This part closes the battery bay on the underside of a thrown robot and is all that holds two cells in when it lands upright. They then press on it with about 1.2 kN, centred on the bay.

Datum: bay centre, on the body's outer face.
- Bay mouth 38.6 × 72.3 mm, widened by two round finger scoops, 18 mm across, at (±15.5, 0); the cells' sides come level with the face.
- Two M4 threads at (±24, −20).
- A 3 mm plate surrounds the part, with an opening 58.6 × 86.6 mm, R6.3, and a finger notch of 7 mm radius about (0, −43). Under its edge the body has two pockets, 11.8 wide and 2.8 deep, centred on x = ±17 and reaching y = 46.6.
- A foam pad, 1 mm thick when free, goes inside and is to be squeezed to 0.7 mm on the face.
- Live contacts end 0.8 mm below the face.
- Opened often, with one hex key; outside flush with the plate. 500 a year.

A 1.2 kN push on a thin, wide panel decides the material: 6061-T6, milled from plate in two set-ups and anodised, as live contacts are close.

The hatch is 58 × 86 mm and 3 mm thick, flush with the plate round it. Two hooks slide under the plate's edge at one end, so two screws are enough. The screws sit 20 mm from the middle and the hooks 43 mm, so the screws take two thirds of the load. Each hook gets about 200 N. It is 11 mm wide and 1.6 mm thick; at a 2.5 mm lever it sees 200 × 2.5 / 4.7 = 106 MPa, against a yield of 275. A small radius eases its root.

A pocket 0.7 mm deep takes the pad and leaves a 2.3 mm panel, 1.5 mm clear of the contacts. Full thickness remains at the rim and round the screws. A notch at the free end takes a fingernail.

The model, in build123d:

```python
"""Hatch. All that holds the cells in an upright landing, when they press on it with 1.2 kN."""

from build123d import *

SIDES = (1, -1)
PLATE_T = 3
PLATE_CHAMFER = 0.7
M4_CLEAR = 4.5
NAIL_R = 1.6
HATCH, HATCH_R, HATCH_T, HATCH_RIM = (58, 86), 6, 2.3, (1.4, 3)  # the rim's width at the sides and at the ends
HATCH_X = 24
HATCH_Y = -20  # the screws take two thirds of the cells' blow, and the hooks one third
NAIL_NOTCH = (12, 1.6, 0.9)
HATCH_SCREWS = [(s * HATCH_X, HATCH_Y) for s in SIDES]
HOOK_X, HOOK_W, HOOK_L, HOOK_T = 17, 11, 3, 1.7
HOOK_PLAY, HOOK_ROOT, HOOK_LEAD_IN = 0.1, 0.3, 0.5


def outline(*corners):
    """A flat figure through (u, v) corners; a third number rounds that corner."""
    with BuildSketch() as figure:
        Polygon(*[c[:2] for c in corners], align=None)
        for u, v, *radius in corners:
            if radius:
                fillet(figure.vertices().sort_by_distance((u, v, 0))[0], radius[0])
    return figure.sketch


def both_sides(*corners):
    """The same, symmetric about v, from the corners of its right half."""
    return outline(*corners, *[(-c[0], *c[1:]) for c in reversed(corners)])


def nail_notch():
    with BuildSketch() as notch:
        with Locations((0, -HATCH[1] / 2 - 2)):
            RectangleRounded(NAIL_NOTCH[0], 2 * (NAIL_NOTCH[1] + 2), NAIL_R)
    return notch.sketch


def hatch_pad_outline(gap=0.0):
    x, y = (size / 2 - rim - 0.2 + gap for size, rim in zip(HATCH, HATCH_RIM))
    boss = 3.3 - gap
    return both_sides((x, -y, 4), (x, HATCH_Y - boss, 2), (HATCH_X - boss, HATCH_Y - boss, 2.6), (HATCH_X - boss, HATCH_Y + boss, 2.6), (x, HATCH_Y + boss, 2), (x, y, 4))


edge, root = HATCH[1] / 2, HATCH[1] / 2 - HATCH_RIM[1]
tip, top = edge + HOOK_L, -HOOK_PLAY
with BuildPart() as hatch:
    with BuildSketch():
        RectangleRounded(*HATCH, HATCH_R)
    extrude(amount=PLATE_T)
    chamfer(hatch.edges().group_by(Axis.Z)[-1], PLATE_CHAMFER)
    extrude(hatch_pad_outline(0.2), amount=PLATE_T - HATCH_T, mode=Mode.SUBTRACT)
    extrude(nail_notch(), amount=NAIL_NOTCH[2], mode=Mode.SUBTRACT)
    with Locations(*HATCH_SCREWS):
        Hole(M4_CLEAR / 2)
    hook = outline((root, 1), (root, -HOOK_T), (tip, -HOOK_T), (tip, top - HOOK_LEAD_IN), (tip - HOOK_LEAD_IN, top), (edge, top, HOOK_ROOT), (edge, 1))
    for s in SIDES:
        extrude(Plane.YZ.offset(s * HOOK_X) * hook, amount=HOOK_W / 2, both=True)

result = hatch.part
```
